A finger clip that sets the height of a telescopic leg on a worn camera frame.

- Datum: its pivot pin, 4 mm in diameter, in a lug 12 mm wide on the upper leg. The leg is 33 mm wide, and its face lies 6 mm under the pin.
- The upper leg ends 44 mm below the pin. Beyond it, the lower leg's face lies 15 mm under the pin and has locking holes 4.5 mm deep, 20 mm apart.
- A turned steel catch with an 8 mm shank, carried by this part, enters the hole that stands 54 mm below the pin.
- A 5 mm coil spring pushes outwards 8 mm above the pin, 10 mm to one side.
- Load along the leg: 165 N downwards, with both camera arms loaded alike.
- Worked by one hand, outdoors.
- 600 a year.

The clip is a rocker: press its upper end and the catch lifts. I mill it from 6061, 7.5 mm thick, as the load is small.

Two prongs straddle the lug with 0.2 mm each side and carry the pin. They reach 12 mm above it, which gives the spring a seat and the fingers a place to press. The underside stands 2.5 mm off the leg, so the clip tips 12 degrees before it touches. At 54 mm that lifts the catch 54 × sin 12° = 11 mm, well out of its 4.5 mm hole.

The lower end is solid around an 8 mm hole, into which the catch is pressed. Since the catch meets the lower leg beneath the pivot, a downward load turns the clip inwards and drives the catch deeper. The spring only has to keep it there when unloaded.

The part in CadQuery (millimetres):

```python
"""Leg clip."""

import cadquery as cq

CATCH = 54

# right half of the outline: x, y and corner radius
corners = [
    (9, -CATCH - 7, 6),
    (16.5, -30, 20),
    (16.5, -6, 8),
    (14, 12, 2),
    (6.2, 12, 1.5),
    (6.2, -8, 2.1),
    (11, -14, 3),
    (9, -36, 8),
    (0, -42, 6),
]
right = [(x, y) for x, y, r in corners]
left = [(-x, y) for x, y in reversed(right) if x]

clip = cq.Workplane("XY", origin=(0, 0, -3.5)).polyline(right + left).close().extrude(7.5)

for x, y, r in corners:
    pair = cq.selectors.NearestToPointSelector((x, y, 0.25)) + cq.selectors.NearestToPointSelector((-x, y, 0.25))
    clip = clip.edges("|Z").edges(pair).fillet(r)

clip = clip.faces(">Z").edges().chamfer(1)
clip = clip.faces(">Z").workplane(origin=(0, -CATCH, 4)).hole(8)
clip = clip.faces(">X").workplane(origin=(17, 0, 0)).hole(4.05)

result = clip
```
